Copper contact clips lose their grip as they age warm. We want a spring that keeps squeezing the clip's two legs on a 3.18 mm blade, with something like 30 N a side.

Datum: the underside of the clip, on its centreline. The clip is 20 mm long. Its foot is 26 mm wide and bolted down on a moulded floor. Its legs lean inward from the foot, then run parallel from 19 to 35 mm up; there their outer faces are 7.2 mm apart with the blade in. The blade's middle is 27 mm up. The moulding's side walls stand 37.5 mm apart at the floor, and the floor can be recessed for whatever goes beneath the clip.

There is no room for a screw of its own. The spring sits beside live copper at 100 A, indoors. Nine go into each unit: 54,000 a year.

With no screw to spare, the clip itself can hold the spring. I pass a U-shaped strip under the clip's foot, where the bolted clip traps it. Its legs rise outside the clip and lean in to press on the copper 28 mm up, close to the blade's middle.

The strip is hard 301 stainless, 0.8 mm thick and 16 mm wide. It needs no plating and keeps its force at temperatures where copper relaxes. The U is 30 mm wide, so it clears the clip's foot by over 1 mm a side and still fits between the walls.

Free, each tip stands 2 mm further in. The bends at the base flex along with the legs, which leaves about 14 N/mm at each tip and so some 28 N a side. Bending at the base is then 28 x 28 / 1.7 = about 460 MPa, which hard strip takes. The bends have an inner radius of four thicknesses, so the strip does not crack.

It is blanked and bent on a multi-slide, with the tips formed past their seat.

CAD program (OpenSCAD, mm):

```openscad
// Clip spring. Squeezes a clip's legs; free, its tips stand 2 closer each.

$fn = 96;

GRIP = 0.04; // sprung parts are drawn this far into what they grip; free, they reach 0.2 or more further
DECK = -27;
CLIP_T = 2;
SPRING_T = 0.8;
SPRING_L = 16;
FUSE_BLADE = [3.18, 25.4, 19.05];

LAND = (FUSE_BLADE[0] - GRIP + CLIP_T) / 2; // the legs stand a little closer than the blades that they grip

function reversed(points) = [for (i = [len(points) - 1 : -1 : 0]) points[i]];

function both_sides(points) = concat([for (p = reversed(points)) [-p[0], p[1]]], points);

function polar(r, angle) = r * [cos(angle), sin(angle)];

function heading(p, q) = atan2(q[1] - p[1], q[0] - p[0]);

// Arc about a left-hand bend at p, from heading a to heading b:
// the middle of the strip has the radius r, the arc lies d outside it.
function bend(p, a, b, r, d) =
    let (
        centre = p + polar(r / cos((b - a) / 2), (a + b) / 2 + 90),
        n = ceil($fn * (b - a) / 360)
    )
    [for (i = [0 : n]) centre + polar(r + d, a + (b - a) * i / n - 90)];

// One face of the strip, d to the right of its middle.
function face(points, r, d) =
    let (
        last = len(points) - 1,
        h = [for (i = [0 : last - 1]) heading(points[i], points[i + 1])]
    )
    concat(
        [points[0] + polar(d, h[0] - 90)],
        [for (i = [1 : last - 1]) each bend(points[i], h[i - 1], h[i], r, d)],
        [points[last] + polar(d, h[last - 1] - 90)]
    );

// Section of a strip whose middle runs through the points, bent to the inner radius r.
// The points run counterclockwise.
module bent(points, t, r) {
    polygon(concat(
        face(points, r + t / 2, t / 2),
        reversed(face(points, r + t / 2, -t / 2))
    ));
}

module spring() {
    leg = [[14.6, -SPRING_T / 2], [14.6, 17], [LAND + CLIP_T / 2 + 0.28, -DECK + 1]];
    rotate([90, 0, 0])
        linear_extrude(height = SPRING_L, center = true)
            bent(both_sides(leg), SPRING_T, 4 * SPRING_T);
}

spring();
```
